Please design the two-bladed propeller for the four motors of our survey drone that turn clockwise seen from above. It must lift 23 N for no more than 0.47 N·m at 6,300 rpm, and do so efficiently at the lower speed of hover, where it spends its life.

Neighbouring shafts are 401 mm apart at blade height and the discs must not meet, so stay under 395 mm across.

It sits on an aluminium hub with an 18 mm flange, a 7 mm pilot 4 mm high, and two M3 threads 12 mm apart. The screws are M3 × 12 and pass a 2 mm cap first; leave them at least 4.5 mm of thread. The motor's bell, 48 mm across, ends 12 mm below the flange's top face.

Students will break these, so we need 400 a year plus spares, all alike enough to balance with little work. Expect sun, dust and damp air.

A twisted, thin blade wanted in hundreds, each like the last, is a moulding. I choose PA6-GF30 for stiffness and toughness.

The diameter is 381 mm, which leaves 20 mm between neighbouring discs. The blade angle follows a 140 mm pitch from about radius 60 outward, with 5% camber. The chord is widest, 35 mm, between radius 59 and 81 and falls to 6 mm at the tip.

The root decides the strength. Each blade lifts 11.5 N, centred near radius 141, so at radius 26 it bends with 11.5 × 115 = 1.3 N·m, and the spin pulls as well. The hub is therefore 24 mm square and 5.4 mm thick, and each blade leaves it with that whole section, without a step. I estimate about 30 MPa at the worst place; a spin test must confirm it.

More thickness would take thread from the screws and risk voids. At 5.4 mm they keep 4.6 mm, but the first shots should be cut open.

The model, in FreeCAD:

```python
"""Propeller CW. z points up from the middle of the hub, so the flange's top face lies at z = -2.7."""

import math
import FreeCAD as App
import Part
from FreeCAD import Vector

X, Y, Z = Vector(1, 0, 0), Vector(0, 1, 0), Vector(0, 0, 1)
cos = lambda degrees: math.cos(math.radians(degrees))
at_z = lambda spots, z: [Vector(x, y, z) for x, y in spots]
PROP_PILOT = (7, 4)
PROP_HUB_W = 24
PROP_HUB_T = 5.4
PROP_EDGE = 0.8
PROP_CROWN = 0.08  # the blunt sides of hub and root are crowned, for draft
PROP_HOLES = [(-6, 0), (6, 0)]  # two M3, 12 mm apart
BLADE = [(PROP_HUB_W / 2, PROP_HUB_W, PROP_HUB_W / 2, PROP_HUB_T, 0), (18, 24, 12, 5.4, 6), (26, 25, 12, 5.3, 15), (41, 29, 13, 4.6, 22), (59, 35, 15, 3.6, 20),
         (81, 35, 14.5, 2.9, 15.5), (105, 32, 13, 2.4, 12), (130, 28, 11, 2.1, 9.7), (154, 22, 8.5, 1.8, 8.2), (173, 16, 5.5, 1.5, 7.3), (184, 11, 3, 1.3, 7), (190.5, 6, 0, 1.1, 6.7)]
AEROFOIL = [(0, 0), (0.1, 0.62), (0.33, 1), (0.66, 0.7), (1, 0)]
CAMBER, CAMBER_FROM = 0.05, 41  # of the chord, from this radius outward: 23 N for 0.47 N m at 6300 rpm


def holes(spots, way, d, depth):
    return [Part.makeCylinder(d / 2, depth, p, way) for p in spots]


def faired(r):
    """How far the hub's section has become the aerofoil at that radius, from 0 to 1."""
    return min(1, max(0, (r - BLADE[0][0]) / (CAMBER_FROM - BLADE[0][0])))


def arch(r, u):
    """The mean line's rise over the chord, at the share u of the chord from the leading edge."""
    return CAMBER * faired(r) * 4 * u * (1 - u)


def spline(points, **options):
    curve = Part.BSplineCurve()
    curve.interpolate(Points=points, **options)
    return curve.toShape()


def blade_section(r, chord, lead, thick, angle, hand):
    blunt = (thick - PROP_EDGE) * (1 - faired(r)) ** 2
    edge, crown = PROP_EDGE + blunt, Y * (hand * PROP_CROWN * blunt)

    def spot(u, rise):
        y = lead - u * chord * cos(angle)
        return Vector(r, hand * y, y * math.tan(math.radians(angle)) + chord * arch(r, u) + rise)

    back, face = [[spot(u, side * (edge + f * (thick - edge)) / 2) for u, f in AEROFOIL] for side in (1, -1)]
    nose, tail = [face[0], spot(0, 0) + crown, back[0]], [back[-1], spot(1, 0) - crown, face[-1]]
    steps = [float(u) for u, f in AEROFOIL]
    return Part.Wire([spline(back, Parameters=steps), spline(tail), spline(face, Parameters=steps), spline(nose)])


hand = -1

sections = [blade_section(*row, hand) for row in BLADE]
hub = Part.Face(sections[0]).extrude(X * -PROP_HUB_W)
blade = Part.makeLoft(sections, True, False, False, 8)
prop = hub.fuse([blade, blade.rotated(Vector(0, 0, 0), Z, 180)])
prop = prop.cut(holes([Vector(0, 0, -PROP_HUB_T)], Z, PROP_PILOT[0], 2 * PROP_HUB_T)
                + holes(at_z(PROP_HOLES, -PROP_HUB_T), Z, 3.2, 2 * PROP_HUB_T))

result = prop
Part.show(result)
```
